Each arm of a serving robot ends in a square steel tube that lies on shims over a flat steel cap, at the top of a mast. This part holds the tube down and keeps it from rolling.

- Tube: 25 x 25 mm, 2 mm wall, 4 mm outer corners, so 17 mm of each face is flat.
- The cap has two M8 threads for each tube, 17.5 mm to either side of the tube's centre line.
- The arm tries to roll the tube with 47 N·m when the trays are full, and with up to 102 N·m when a guest leans on them.
- The arm must be adjustable until the last moment, then locked from above with a hand key at 10 N·m.
- Along the tube there is 34 mm of room.
- Yearly need: 400.

A flat bar across the tube grips it at whatever position the arm has been set, with no hole in the tube. At 10 N·m an M8 screw pulls about 6.3 kN, so two give 12.5 kN. Before the tube can roll, that force must shift from one edge of its 17 mm flats to the other: 12.5 kN × 17 mm = 212 N·m, twice the worst load.

The screws pull 9 mm outside the flat, which bends the pad with 56 N·m. In a section 28 by 8 mm that is 190 MPa, under the 235 of mild steel. At 6 mm it would be 335 MPa and the pad would yield.

The pad is 54 mm long with two 9 mm holes 35 mm apart. It is laser cut and tumbled, then drilled in a jig and powder coated.

CAD program (OpenSCAD, mm):

```openscad
// Clamp pad. Presses a stub onto the mast's cap, whatever the tube's size.

$fn = 96;

PAD = 8;
SADDLE = [54, 80];
CLAMP_W = 28;
CLAMP_PITCH = 35;
SIDES = [1, -1];  // toward either end of the pad

length = SADDLE[0];
width = CLAMP_W;
thickness = PAD;
pitch = CLAMP_PITCH;
hole = 9;
corner = 4;

// Round holes in the sketch being drawn.
module holes(points, d) {
    for (p = points)
        translate(p) circle(d = d);
}

linear_extrude(height = thickness)
    difference() {
        offset(r = corner)
            square([width - 2 * corner, length - 2 * corner], center = true);
        holes([for (s = SIDES) [0, s * pitch / 2]], hole);
    }
```
